In a robot's wrist a small shaft drives a gear wheel, and this part carries the shaft's two 10 × 22 × 6 bearings in the wrist housing. It sits in a Ø28 bore with its upper end against a shim; from that end the bearings start at 0 and 29 mm, with a loose ring between them. The wheel's axis runs parallel, 33.6 mm from the shaft, and its upper face lies at 37.5 mm. The shaft's Ø14.4 teeth begin right under the lower bearing. Tooth play of 0.02 mm must be taken out from outside: two M4 set screws, 11 mm apart, enter at 11.5 mm, square to the line between the axes. The bore is centred 0.3 mm nearer the screws than the shaft. Tooth force reaches 440 N. One per robot, 300 a year.

The 0.3 mm between bore and shaft can do the adjusting. If the bearing seat is that much off centre, turning the sleeve moves the shaft toward the wheel. Five and a half degrees give 0.3 × sin 5.5° = 0.029 mm, which takes out 0.021 mm of play at 20° teeth.

The two screws press on one flat, 5.5 mm either side of its middle. Loosening one and tightening the other turns the sleeve, and both together lock it. The flat lies over the loose ring, away from the bearings. The wall is only 0.9 mm in its middle but 2.4 mm where the screws press.

The sleeve is C45, turned to Ø27.97 and 36 mm long, which stays 1.5 mm off the wheel. The off-centre seat is milled 0.01 mm under the bearing's size and stops at a 1 mm lip. The lip's Ø19 hole lets the toothed end through.

The part in FreeCAD (millimetres):

```python
"""Cartridge sleeve. z runs up the axis of the Ø28 bore, with the sleeve's upper end at z = -20.5; x points to the set screws."""

import FreeCAD as App
import Part
from FreeCAD import Vector

LEAD = 0.5  # lead-in chamfer of seats and spigots
PRESS = 0.02  # halved below for the interference of the bearing seat (N7)


def turned(profile, spot=(0, 0)):
    """Revolves a profile of (diameter, level) about the axis through spot."""
    points = [Vector(spot[0] + d / 2, spot[1], level) for d, level in profile]
    face = Part.Face(Part.makePolygon(points + points[:1]))
    return face.revolve(Vector(spot[0], spot[1], 0), Vector(0, 0, 1), 360)


LAY_BEARING = (10, 22, 6)
CARTRIDGE, CARTRIDGE_Z, ECCENTRIC, CARTRIDGE_FLAT, FLAT_Z = 28, (-56.5, -20.5), 0.3, 11.6, -32
LAY_SEATS = (CARTRIDGE_Z[0] + 1, CARTRIDGE_Z[1] - LAY_BEARING[2])

sleeve = turned([
    (CARTRIDGE - 1, CARTRIDGE_Z[0]),
    (CARTRIDGE - 0.03, CARTRIDGE_Z[0] + LEAD),
    (CARTRIDGE - 0.03, CARTRIDGE_Z[1] - 0.3),
    (CARTRIDGE - 0.6, CARTRIDGE_Z[1]),
    (19, CARTRIDGE_Z[1]),
    (19, CARTRIDGE_Z[0]),
])

# bearing seat
seat_d = LAY_BEARING[1] - PRESS / 2
seat_lead = 0.3
seat = turned([
    (0, LAY_SEATS[0]),
    (seat_d, LAY_SEATS[0]),
    (seat_d, CARTRIDGE_Z[1] - seat_lead),
    (seat_d + 2 * seat_lead, CARTRIDGE_Z[1]),
    (0, CARTRIDGE_Z[1]),
], (-ECCENTRIC, 0))

# flat
flat = Part.makeBox(CARTRIDGE / 2 - CARTRIDGE_FLAT, 32, 8, Vector(CARTRIDGE_FLAT, -16, FLAT_Z - 4))

result = sleeve.cut(seat).cut(flat)
Part.show(result)
```
